Five hundred a year of these enclose the motor and gears of a switch, beside live 400 V parts. The datum is the handle's axis on the mounting plate: the works reach from 24 to 116 left, 54 up and 53 down, and narrow to 37 up and down at their front, 196.5 from the plate as far as 46 left and 194.5 beyond; a guard 191 out has an opening 45 up and down. On the right, at 24, it meets another cover, 60 up and down to level 190 and 42 to level 200. It is slid on from the left over a 3 mm base with M3 threads at (-70, ±70) and, put in after the cover, M6 screws at (-106, ±69) with heads 10 across and 6 high, and takes a 9 x 26 snap-in switch in front at (-107, 12.5), wiring plugs at level 172, with 3 and 5 poles of 5.08 below at x -82 and -56 and 6 above at -58, and on its left end two 3.5 mm screws for a handle holder, at level 155, 8.5 below and 26.5 above the axis.

A closed box with openings on several sides suits injection moulding, in flame-retardant PC-ABS because live parts are near. The wall is 2.5 mm, and 2 mm round the last 10 mm at the left.

The section follows the neighbouring cover at the seam: full height to level 190, just behind the guard, then a band 84 high that passes through the guard's opening with 3 mm to spare. From the seam it narrows by 1° toward the left, so it leaves the core easily and still clears the works.

The left end stays closed and carries the handle's holder through two 3.8 mm holes. Four ribs, 1.5 thick, stiffen it from inside.

Two feet reach out over the base's threads, so the screws go in from the front. Three windows let the wiring plugs out above and below. Before the cover is drawn off, both supplies are made dead, since the guard has to come away first; then the plugs, the feet's screws and the base's two M6 screws at (-106, ±69) come out. The feet would strike the heads of these two after 23 mm; the switch's other four screws hold it meanwhile. These windows, the feet and the switch's opening lie across the mould's main movement and are formed by slides.

The model, in FreeCAD:

```python
"""Operator cover. Slides on from the left.
The origin is the handle's axis on the mounting plate; x runs right, y up, and z out from the plate."""

import math
import FreeCAD as App
import Part
from FreeCAD import Vector

DRAFT = 1  # degrees, on walls, ribs, grooves and prongs; half of it on the feet
ROOT_R = 0.6  # inside, where the walls meet the left end, and along the band's foot
POLE_H = 120
MECHANISM_W = 48
OPERATOR_W = 92
END_W = 10
COVER_FRONT, COVER_SHOULDER, COVER_BAND, COVER_WALL = 200, 190, 84, 2.5
SELECTOR_AT = (-107, 12.5)
HOLDER_AT = (9, 155)
OPERATOR_LEFT, HOLDER_SCREWS = -MECHANISM_W / 2 - OPERATOR_W - END_W, [(0, -17.5), (0, 17.5)]
COVER_SEAM = -MECHANISM_W / 2
CLIP_PRONGS = (-22, -33)
END_GROOVE, END_GROOVES = (1.2, 2.8), (-33, 33)  # wide, and its floor under the cover's front
COVER_RIB, COVER_RIB_LEVELS = 1.5, (35, 65, 95, 125)
FRAME_T = 3
FRONT_PLATE = 188
COVER_SCREWS, COVER_FOOT, COVER_HOLE = [(x, y) for x in (-70, -13) for y in (-70, 70)], 3, 3.6
MOTOR_BOARD_LEVEL = 163
MOTOR_PLUGS = {"Power": (3, -82, -1), "Command": (5, -56, -1), "Status": (6, -58, 1)}  # poles, place, edge


def outline(x, corners):
    """A wire across the x axis through square corners (y, z) or (y, z, radius)."""
    points = [Vector(x, c[0], c[1]) for c in corners]
    edges = []
    bends = []
    for i, corner in enumerate(corners):
        p = points[i]
        r = corner[2] if len(corner) > 2 else 0
        u = (points[i - 1] - p).normalize()
        v = (points[(i + 1) % len(points)] - p).normalize()
        bends.append((p + u * r, p + (u + v) * (r * (1 - math.sqrt(0.5))), p + v * r, r))
    for i, (start, middle, end, r) in enumerate(bends):
        edges.append(Part.LineSegment(bends[i - 1][2], start).toShape())
        if r:
            edges.append(Part.Arc(start, middle, end).toShape())
    return Part.Wire(edges)


def both_sides(half):
    """Corners (y, z) above the handle's axis, and their mirror images below it."""
    return half + [(-p[0], *p[1:]) for p in reversed(half)]


def pad(size, z0, z1, at=(0, 0)):
    """A rectangle from z0 to z1, centred on a place."""
    return Part.makeBox(size[0], size[1], z1 - z0, Vector(at[0] - size[0] / 2, at[1] - size[1] / 2, z0))


def tapered(start, end, u0, u1, z0, z1, taper, axis="x"):
    """A bar along x or y, narrowing from start to end by the taper."""
    sections = []
    for along in (start, end):
        fall = abs(along - start) * math.tan(math.radians(taper))
        corners = [(u0 + fall, z0 + fall), (u1 - fall, z0 + fall), (u1 - fall, z1 - fall), (u0 + fall, z1 - fall)]
        points = [Vector(along, u, z) if axis == "x" else Vector(u, along, z) for u, z in corners]
        sections.append(Part.makePolygon(points + points[:1]))
    return Part.makeLoft(sections, True, True)


def cover_form(length, inset=0, end_r=0):
    """A cover as a solid; with the wall as the inset, the room inside. Both covers narrow from the seam between them."""
    top, band, shoulder, r = POLE_H / 2 - inset, COVER_BAND / 2 - inset, COVER_SHOULDER - inset, 1.5
    corners = [(top, -10 - inset), (top, shoulder, r), (band, shoulder, ROOT_R), (band, COVER_FRONT - inset, r)]
    sections = []
    for along in (0, length):
        fall = abs(along) * math.tan(math.radians(DRAFT))
        sections.append(outline(COVER_SEAM + along, both_sides([(p[0] - fall, p[1] - fall, *p[2:]) for p in corners])))
    form = Part.makeLoft(sections, True, True)
    if end_r:
        end_x = COVER_SEAM + length
        form = form.makeFillet(end_r, [e for e in form.Edges if all(abs(v.X - end_x) < 1e-4 for v in e.Vertexes)])
    return form


def operator_room():
    return cover_form(COVER_WALL - OPERATOR_W - END_W, COVER_WALL, ROOT_R)


def cover_seat():
    seat = [Part.makeBox(400, 2 * POLE_H, FRAME_T + 20, Vector(-200, -POLE_H, -20))]
    for x, y in COVER_SCREWS:
        seat.append(Part.makeCylinder(COVER_HOLE / 2, 2 * COVER_FOOT, Vector(x, y, FRAME_T)))
    return seat


left, foot = OPERATOR_LEFT, FRAME_T + COVER_FOOT + 0.1
sleeve, end, room = cover_form(-OPERATOR_W), cover_form(-OPERATOR_W - END_W, 0.5, 1), operator_room()

cover = sleeve.fuse(end).removeSplitter()
for x, y in COVER_SCREWS[:2]:
    s = math.copysign(1, y)
    cover = cover.fuse(tapered(y - 11 * s, y + 7 * s, x - 8, x + 8, 0, foot, DRAFT / 2, "y"))
cover = cover.cut(room)

rib = POLE_H / 2 - COVER_WALL - 1
for level in COVER_RIB_LEVELS:
    x = left + COVER_WALL
    cover = cover.fuse(tapered(x, x + 5, -rib, rib, level - COVER_RIB / 2, level + COVER_RIB / 2, DRAFT))

for tool in cover_seat():
    cover = cover.cut(tool)
cover = cover.cut(pad((9.2, 26.2), FRONT_PLATE, COVER_FRONT, SELECTOR_AT))
for poles, x, s in MOTOR_PLUGS.values():
    cover = cover.cut(pad((poles * 5.08 + 1, 10), MOTOR_BOARD_LEVEL + 1, MOTOR_BOARD_LEVEL + 16.2, (x, s * POLE_H / 2)))
for y in END_GROOVES:
    cover = cover.cut(tapered(left, left + END_W, y - END_GROOVE[0] / 2, y + END_GROOVE[0] / 2, COVER_FRONT - END_GROOVE[1], COVER_FRONT, DRAFT))
for y in CLIP_PRONGS:
    cover = cover.fuse(tapered(left, left - 7, y - 3.5, y + 3.5, COVER_SHOULDER - 5, COVER_SHOULDER - 2, DRAFT))
for _, y in HOLDER_SCREWS:
    cover = cover.cut(Part.makeCylinder(3.8 / 2, 10, Vector(left - 5, HOLDER_AT[0] + y, HOLDER_AT[1]), Vector(1, 0, 0)))

result = cover.removeSplitter()
Part.show(result)
```
